This housing joins two ISO-F 160 flanges (eight M10 screws on 200 mm, centring ring 153 mm), with faces at z = ±35 mm on port axis Z, and holds the sliding gate of a vacuum valve with a 150 mm passage. Two 166 mm plates, 23.4 mm thick together with the gap between them, enter along X and stop centred on a 24 mm plug bottoming at x = −92.5; they then press on seats at z = ±13.5 with up to 4.9 kN, one through a 155.6 mm rubber ring, and are guided by rollers at y = ±74 with 4.7 mm grooves, 7.6 mm across at the bottom. A removable cover seals on a 117.5 mm radius with a 145.6 x 3.53 O-ring, is placed by 4 mm dowels at z = ±25.5, and is pulled on with 8.7 kN by each of two 16 mm eyes on 8 x 36 mm pins at x = 29, y = ±106.5; expect high vacuum, 120 °C and 1,500 a year.

The pocket is 203 mm deep from the cover's side and only 28 mm high, so I cast the body in A356 by gravity with a sand core, then heat-treat it to T6. At 1,500 a year the mould pays.

The core forms a pocket 170 mm wide and 28 mm high, with a 4 mm rail along each side for the grooved rollers. The seats stand 0.5 mm proud of the pocket walls, so inside the pocket only they need turning, through the bore.

Each side of the pocket has 21 mm of metal. The M10 holes are 17 mm deep and leave 4 mm above the pocket, so they cannot leak into it.

The groove for the cover's seal is 2.7 mm deep and squeezes the 3.53 mm ring by 24%. Its side walls run along X, so a cutter reaches them from the cover's side. The pin seats slant 45° away from the cover, so the eyes' pull hooks the pins in. Troughs in the rim take metal out of the thick ring.

CAD program (build123d, mm):

```python
"""Body."""

from functools import cache
from math import hypot, radians, tan
from build123d import *

BODY_R, BODY_T, BODY_EDGE, BORE_R = 117.5, 70, 0.8, 75
RECESS_R, RECESS_DEEP, RECESS_EDGE = 76.6, 4.5, 0.4  # ISO-F 160 (ISO 1609) centring recess, 153 H11
BOLT_R, BOLTS, BOLT_D, BOLT_DEEP, BOLT_SINK = 100, 8, 10, 17, 11.5  # ISO-F 160 bolt circle, M10
SEAT_Z, SEAT_R, SEAT_CUT = 13.5, 84, 7  # both seats, and the room turned before each
ROOM_Z, ROOM_R, ROOM_END, ROOM_STOP, ROOM_FILLET = 14, 85, 97, 85.5, 3  # cored gate pocket
RAIL_Y, RAIL_T, RAIL_ROUND = 78.5, 4, 1.5  # rails along the pocket's sides
BUFFER_D = 24
BUFFER_DEEP = 7
REAM_STOCK, REAM_SHORT = 0.25, 0.5  # the step that the reamer leaves in the buffer's seat
DOWEL_D = 4
DOWEL_Z = 25.5
DOWEL_DEEP = 9
STOCK, DRAFT = 1.5, 2  # machining stock and draft of the castings
WEB, TROUGH_Y, TROUGH_FLOOR, TROUGH_TOP = 15, 99, 18, 50  # troughs in the rim
CHEEK_X, CHEEK_Y = 44, 110  # cheeks that cradle the pivot pins
GROOVE_DEEP = 2.7
JOINT_Y, JOINT_Z, JOINT_CORNER, JOINT_GROOVE, JOINT_FLOOR = 91, 19.5, 9, 5, 2  # bonnet seal
SWING_Y, PIVOT_X, PIN_D, PIN_L = 106.5, 29, 8, 36  # pin
EYE = 16
EYE_L = 37
CHANNEL_X = 15
CHANNEL_W = 16.4
CHANNEL_ROUND = 3.5
HOOK = 45
RIM_X = 70
NECK_X = 281
PLATE_R = 83
FIT = 0.04  # play of close fits
BUFFER_L = ROOM_STOP + BUFFER_DEEP - PLATE_R
BOLT_HOLES = [(p.position.X, p.position.Y) for p in PolarLocations(BOLT_R, BOLTS, 180 / BOLTS)]
CHANNEL_L, CHANNEL_Y = 2 * EYE_L, SWING_Y - EYE / 2 - 1


def turned(*points):
    """The solid of a half section, given as (radius, z), about Z."""
    with BuildPart() as part:
        with BuildSketch(Plane.XZ):
            Polygon(*points, align=None)
        revolve(axis=Axis.Z)
    return part.part


@cache
def rails():
    """A rib along each side of the pocket, through body and bonnet. It stands between the plates and keeps the pack square."""
    w, foot, back = RAIL_T / 2, RAIL_T / 2 + 2 * RAIL_ROUND, ROOM_R + 5
    half = [(RAIL_Y, w), (ROOM_R, w), (ROOM_R, foot), (back, foot)]
    with BuildPart() as rail:
        with BuildSketch(Plane.YZ.offset(-BODY_R)) as section:
            Polygon(*[(y, -z) for y, z in half], *reversed(half), align=None)
            fillet(section.vertices().filter_by(lambda v: abs(v.Y) < foot - 1), RAIL_ROUND)
        extrude(amount=BODY_R + NECK_X)
        mirror(about=Plane.XZ)
    return rail.part


@cache
def body_room():
    """The cored pocket, with stock left on both seats."""
    with BuildPart() as room:
        with BuildSketch() as plan:
            Circle(ROOM_END)
            Rectangle(BODY_R + 30, 2 * ROOM_END, align=(Align.MIN, Align.CENTER))
            Rectangle(4 * BODY_R, 2 * ROOM_R, mode=Mode.INTERSECT)
            split(bisect_by=Plane.YZ.offset(-ROOM_STOP))
            fillet(plan.vertices().filter_by(lambda v: v.X < 0 and hypot(v.X, v.Y) > ROOM_END - 0.1), 6)
        extrude(amount=ROOM_Z, both=True)
        fillet(room.edges().filter_by(lambda e: abs(e.center().Z) > 1 and e.center().X < BODY_R), ROOM_FILLET)
        add(rails(), mode=Mode.SUBTRACT)
        rise = ROOM_Z - SEAT_Z + STOCK
        for side in (1, -1):
            seat = [(0, SEAT_Z - STOCK), (PLATE_R - 0.5 - rise, SEAT_Z - STOCK), (PLATE_R + 0.5, ROOM_Z + 1), (0, ROOM_Z + 1)]
            add(turned(*[(r, side * z) for r, z in seat]), mode=Mode.SUBTRACT)
    return room.part


@cache
def body_troughs():
    """Four troughs in the rim, which run out from a web on the parting plane."""
    flare = (TROUGH_TOP - TROUGH_FLOOR) / 2 / (BODY_R - TROUGH_Y)
    with BuildPart() as troughs:
        for way, start, floor in ((-1, WEB / 2, TROUGH_Y), (1, WEB / 2, CHEEK_Y), (1, CHEEK_X, TROUGH_Y)):
            with BuildPart() as trough:
                for x in (start, RIM_X + 2):
                    low = floor - (x - start) * tan(radians(DRAFT))
                    half = TROUGH_FLOOR / 2 + (floor - TROUGH_Y) * flare
                    with BuildSketch(Plane.YZ.offset(way * x)) as section:
                        Polygon((low, -half), (low + 30, -half - 30 * flare), (low + 30, half + 30 * flare), (low, half), align=None)
                        fillet(section.vertices().group_by(Axis.X)[0], 6)
                loft()
                fillet(trough.faces().sort_by(Axis.X)[-(way < 0)].edges().sort_by(Axis.Y)[:-1], 2)
        mirror(about=Plane.XZ)
    return troughs.part


def joint_groove():
    """The bonnet seal's groove, round the pocket's mouth. Its walls run along the stroke, as the pocket's do."""
    with BuildPart() as groove:
        with BuildSketch(Plane.YZ):
            for grow, mode in ((JOINT_GROOVE / 2, Mode.ADD), (-JOINT_GROOVE / 2, Mode.SUBTRACT)):
                RectangleRounded(2 * (JOINT_Y + grow), 2 * (JOINT_Z + grow), JOINT_CORNER + grow, mode=mode)
        extrude(amount=BODY_R + 5)
        Cylinder(BODY_R - GROOVE_DEEP, BODY_T, rotation=(0, 0, 180), mode=Mode.SUBTRACT)
        fillet(groove.edges().filter_by(lambda e: all(v.X < BODY_R for v in e.vertices())), JOINT_FLOOR)
    return groove.part


def pin_seat():
    """A round-bottomed slot that leans away from the bonnet, so that the screw's pull hooks the pin in."""
    with BuildPart() as seat:
        with BuildSketch(Plane.XZ):
            SlotCenterToCenter(PIN_L, PIN_D + FIT, rotation=90)
            split(bisect_by=Plane.YZ)
        revolve(axis=Axis.Z, revolution_arc=-180)
        with BuildSketch(Plane.XZ):
            SlotCenterToCenter(PIN_L, PIN_D + FIT, rotation=90)
        extrude(amount=-30)
    return Pos(PIVOT_X, SWING_Y) * Rot(0, 0, HOOK) * seat.part


face = BODY_T / 2
half = [(BORE_R, SEAT_Z - SEAT_CUT), (SEAT_R, SEAT_Z - SEAT_CUT), (SEAT_R, SEAT_Z), (BORE_R + 0.5, SEAT_Z), (BORE_R, SEAT_Z + 0.5), (BORE_R, face - RECESS_DEEP),
        (RECESS_R, face - RECESS_DEEP), (RECESS_R, face - RECESS_EDGE), (RECESS_R + RECESS_EDGE, face), (BODY_R - BODY_EDGE, face), (BODY_R, face - BODY_EDGE)]
with BuildPart() as body:
    add(turned(*half, *[(r, -z) for r, z in reversed(half)]))
    add([body_room(), body_troughs(), joint_groove()], mode=Mode.SUBTRACT)
    for turn in (0, 180):
        with Locations(Rot(turn, 0, 0) * Pos(0, 0, face)), Locations(*BOLT_HOLES):
            CounterSinkHole(BOLT_D / 2, BOLT_SINK / 2, BOLT_DEEP, 90)
    for side in (1, -1):
        with BuildSketch(Plane((CHANNEL_X + CHANNEL_L / 2, side * CHANNEL_Y, 0), x_dir=(1, 0, 0), z_dir=(0, side, 0))):
            RectangleRounded(CHANNEL_L, CHANNEL_W, CHANNEL_ROUND)
        extrude(amount=30, mode=Mode.SUBTRACT)
    with Locations(Rot(0, 0, 0), Rot(180, 0, 0)):
        add(pin_seat(), mode=Mode.SUBTRACT)
    with BuildSketch(Plane.YZ.offset(BODY_R)):
        with GridLocations(0, 2 * DOWEL_Z, 1, 2):
            Circle(DOWEL_D / 2)
    extrude(amount=-DOWEL_DEEP, mode=Mode.SUBTRACT)
    with Locations(Plane.YZ.offset(-PLATE_R)):
        CounterBoreHole((BUFFER_D - REAM_STOCK) / 2, BUFFER_D / 2, BUFFER_L - REAM_SHORT, BUFFER_L)

result = body.part
```
